- Sits on top of a cradle's tubular upright and locks a thinner rod that slides inside it, so that the top bar can be set to the camera's height.
- Datum: the upright's end face.
- Upright: 12 mm outside, 8 mm inside.
- Sliding rod: 7.8 mm in diameter; it is reset whenever the camera changes.
- The upright passes down through a bearing head, 34 mm across, whose top is 13 mm below the datum. This piece must stop the upright from dropping through, and leave it 9 mm to sink.
- The camera comes within 18 mm of the upright's axis, at its strap lug. On the other side, the face of the housing that carries the bearing head stands 9 mm from the axis, and this piece swings past it as the cradle tilts.
- Load on the sliding rod: 13 N sideways, up to 37 mm above this piece.
- Two per gimbal, so 300 a year. Outdoors.

The collar grips two diameters on one axis, so it is a small turned piece in 6061-T6, 16 mm across. Its 8 mm radius clears the housing by 1 mm and the camera by 10 mm, so it can't grow.

Its lower bore, 12.05 mm, slips 4 mm over the upright and is bonded there. The bond has 12 x π x 4 = 150 mm². The 13 N side load acts up to 37 + 5.5 + 2 = 44.5 mm above the bond's middle and tips the collar with 580 N mm. Shear along the bond takes that at 580 / (π x 6² x 4) = 1.3 N/mm², and a structural epoxy holds over 10, so it is ample. The lower edge stands 9 mm above the bearing head, and as it is wider than the head's hole, it is the stop.

Above the upright's end the bore is 8 mm for 5.5 mm, in line with the tube, and guides the sliding rod. The wall there is 4 mm thick, where round the upright it is only 2 mm. That is why the M3 set screw's thread goes into this part: it gets eight turns, and a 4 mm screw ends flush.

CAD program (CadQuery, mm):

```python
"""Rod collar. z = 0 is the end face of the upright, on which it is bonded; its set screw holds the sliding rod."""

import cadquery as cq

SEAT_LEAD = 0.3
ROD_D = 12
ROD_BORE = 8
ROD_COLLAR_D, ROD_COLLAR, ROD_COLLAR_SEAT = 16, 5.5, 4

collar = (
    cq.Workplane("XZ")
    .polyline([
        ((ROD_D + 0.05) / 2, -ROD_COLLAR_SEAT),
        (ROD_COLLAR_D / 2 - SEAT_LEAD, -ROD_COLLAR_SEAT),
        (ROD_COLLAR_D / 2, -ROD_COLLAR_SEAT + SEAT_LEAD),
        (ROD_COLLAR_D / 2, ROD_COLLAR - SEAT_LEAD),
        (ROD_COLLAR_D / 2 - SEAT_LEAD, ROD_COLLAR),
        (ROD_BORE / 2, ROD_COLLAR),
        (ROD_BORE / 2, 0),
        ((ROD_D + 0.05) / 2, 0),
    ])
    .close()
    .revolve(360, (0, 0), (0, 1))
)
set_screw_hole = cq.Workplane("XZ", origin=(0, 0, ROD_COLLAR / 2)).circle(3 / 2).extrude(ROD_COLLAR_D)

result = collar.cut(set_screw_hole)
```
